- Closes the cable window of a motor cap against dust and spray (IP53), outdoors on a mower.
- Window: 16 × 5 mm with round ends, in a curved plastic wall. The wall's inside is 20.05 mm from the motor's axis and its outside 21.35 mm.
- Six leads pass in one row: 1.3 mm across, 2 mm apart.
- The harness arrives with a plug on each end, both too large to thread through a lead's hole. It is plugged in first, and the window is closed after that.
- Inside, a circuit board's edge lies 19 mm from the axis. Outside, there is room to 27.5 mm.
- Fitted by hand, without tools. It must stay in when the leads are tugged.
- 20,000 a year.

The leads cannot be threaded, so the piece must open. Six 1.3 mm holes lie on one slit, 0.4 mm wide, that runs out at one end. The grommet opens like a clip and goes round the leads sideways.

The window then does the closing. The neck in the groove is 0.3 mm larger than the window on every side, so it is squeezed by 0.6 mm across. Between the leads, that shuts the 0.4 mm slit and leaves 0.2 mm to press its faces together. The leads fill their holes, so there the whole 0.6 mm grips them.

A groove 1.3 mm wide follows the wall's curve. Lips stand 1 mm past the window all round. The inner one is only 0.8 mm thick, so a thumb can push it through, and it stays clear of the board's edge. The outer part rises to 24 mm from the axis, with a rounded rim, and guides the leads out.

EPDM is soft enough for this and bears sun and weather. It is moulded round six pins on a blade, which form the holes and slit.

The model, in build123d:

```python
"""Grommet. Its z points out through the window, from the cap's axis."""

import math
from build123d import *

CAN_END_AT = 117
SHIELD_WALL = 3
POST_H = 3
SHIELD_END_AT = CAN_END_AT + SHIELD_WALL
BOARD_T = 1.6
SOCKET_H = 2
SOCKET_PITCH = 2
BOARD_AT = SHIELD_END_AT + POST_H
CAP_D, CAP_AT = 43, 111
CAP_BORE = 40.4
CAP_DRAFT = 0.6
GROMMET_TOP, GROMMET_EDGE_R = 24, 1.5
WINDOW_L, WINDOW_W, GROMMET_LIP, GROMMET_LIP_T = 16, 5, 1, 0.8
GROMMET_SLIT, GROMMET_SQUEEZE = 0.4, 0.3  # the window squeezes each side so far, which shuts the slit and grips the leads
WINDOW_AT = BOARD_AT + BOARD_T + SOCKET_H / 2
WAYS, LEAD_D = 6, 1.3


def annulus(d, hole_d, z=0):
    with BuildSketch(Plane.XY.offset(z)) as ring:
        Circle(d / 2)
        Circle(hole_d / 2, mode=Mode.SUBTRACT)
    return ring.sketch


def window_outline(grown, plane):
    with BuildSketch(plane) as slot:
        SlotOverall(WINDOW_L + 2 * grown, WINDOW_W + 2 * grown)
    return slot.sketch


WINDOW_Z = WINDOW_AT - CAP_AT
WINDOW_INNER_R, WINDOW_OUTER_R = (d / 2 - WINDOW_Z * math.tan(math.radians(CAP_DRAFT)) for d in (CAP_BORE, CAP_D))


def grommet_slit():
    """A hole for each lead, on a slit that is open at one end: the grommet opens like a clip."""
    with BuildSketch() as slit:
        with GridLocations(SOCKET_PITCH, 0, WAYS, 1):
            Circle(LEAD_D / 2)
        with Locations((-(WAYS - 1) / 2 * SOCKET_PITCH, 0)):
            Rectangle(WINDOW_L, GROMMET_SLIT, align=(Align.MIN, Align.CENTER))
    return slit.sketch


with BuildPart() as groove:
    with BuildSketch(Plane.XZ):
        add(annulus(2 * WINDOW_OUTER_R, 2 * WINDOW_INNER_R))
    extrude(amount=WINDOW_W, both=True)
    extrude(window_outline(GROMMET_SQUEEZE, Plane.XY), GROMMET_TOP, mode=Mode.SUBTRACT)
with BuildPart() as grommet:
    extrude(window_outline(GROMMET_LIP, Plane.XY), GROMMET_TOP)
    fillet(grommet.edges().group_by(Axis.Z)[-1], GROMMET_EDGE_R)
    Cylinder(WINDOW_INNER_R - GROMMET_LIP_T, 2 * WINDOW_W, rotation=(90, 0, 0), mode=Mode.SUBTRACT)
    add(groove.part, mode=Mode.SUBTRACT)
    extrude(grommet_slit(), GROMMET_TOP, mode=Mode.SUBTRACT)

result = grommet.part
```
